The robot's cables rise through the middle of its swing gearbox, and something has to keep them away from grease and a spinning gear. Design that lining.

Heights are from the underside of the base deck. The deck has a 75 mm bore from 0 to 17 mm. Round it, on a flat 116 mm across, four M6 threads open downward on a 96 mm circle. Two lip seals for a 75 mm shaft sit at 18 to 28 and 205 to 215 mm; the upper one turns with the robot, 180° each way. Between them a gear with an 82 mm bore spins at up to 770 rpm. The turntable's 80 mm hole ends about 220 mm up, and the lining must stand clear of it.

The cable bundle is 23.5 mm thick and twists as the robot swings. There is no other load. We need 1,000 a year.

This is a still tube with two seal tracks, so I turn it from C45 hollow bar.

Above its flange the outside is 74.96 mm, up to a short taper at the top. It slides into the 75 mm deck bore, runs under both seals and leaves 3.5 mm all round to the spinning gear. The bore is 65 mm, which keeps a 5 mm wall and gives the 23.5 mm bundle plenty of room to twist.

The tube ends 228 mm above the deck's underside, about 8 mm proud of the turntable, so grease or dirt lying there doesn't run in. Below the deck, a flange of 112 × 8 mm stays inside the 116 mm flat and takes four M6 screws. The sleeve therefore goes in and comes out from below.

Cables rub at the mouths, so both are flared: to 78 mm at the bottom and 68 mm at the top.

The top end has to push up through both seals. A 0.8 mm chamfer would bring it down only to 73.4 mm, where a 75 mm lip seal wants about 70.5 mm; it could cut the lips or fold them back. So the outside tapers to 70.5 mm over the top 7 mm, which starts 6 mm above the upper seal. The 68 mm mouth leaves a rim of 1.25 mm there.

The model, in CadQuery:

```python
"""Cable sleeve."""

import cadquery as cq

SLIP = 0.04  # comes off a spigot
CLEAR = {3: 3.4, 4: 4.5, 5: 5.5, 6: 6.6, 8: 9, 10: 11, 12: 13.5, 16: 17.5}
BASE_DECK = (102, 125)
SLEEVE_D, SLEEVE_TOP = 75, 330
SLEEVE_TAPER = (70.5, 7)  # end diameter and length; it leads the sleeve through the lip seals

length = SLEEVE_TOP - BASE_DECK[0]
spigot_r = (SLEEVE_D - SLIP) / 2

sleeve = (
    cq.Workplane("XZ")
    .polyline([
        (112 / 2, -8),
        (112 / 2, 0),
        (spigot_r, 0),
        (spigot_r, length - SLEEVE_TAPER[1]),
        (SLEEVE_TAPER[0] / 2, length),
        (68 / 2, length),
        (65 / 2, length - 5),
        (65 / 2, 0),
        (78 / 2, -8),
    ])
    .close()
    .revolve(360, (0, 0), (0, 1))
    .edges(cq.selectors.RadiusNthSelector(-1))
    .chamfer(1)
)

holes = (
    cq.Workplane("XY", origin=(0, 0, -8))
    .polarArray(96 / 2, 45, 360, 4)
    .circle(CLEAR[6] / 2)
    .extrude(8)
)

result = sleeve.cut(holes)
```
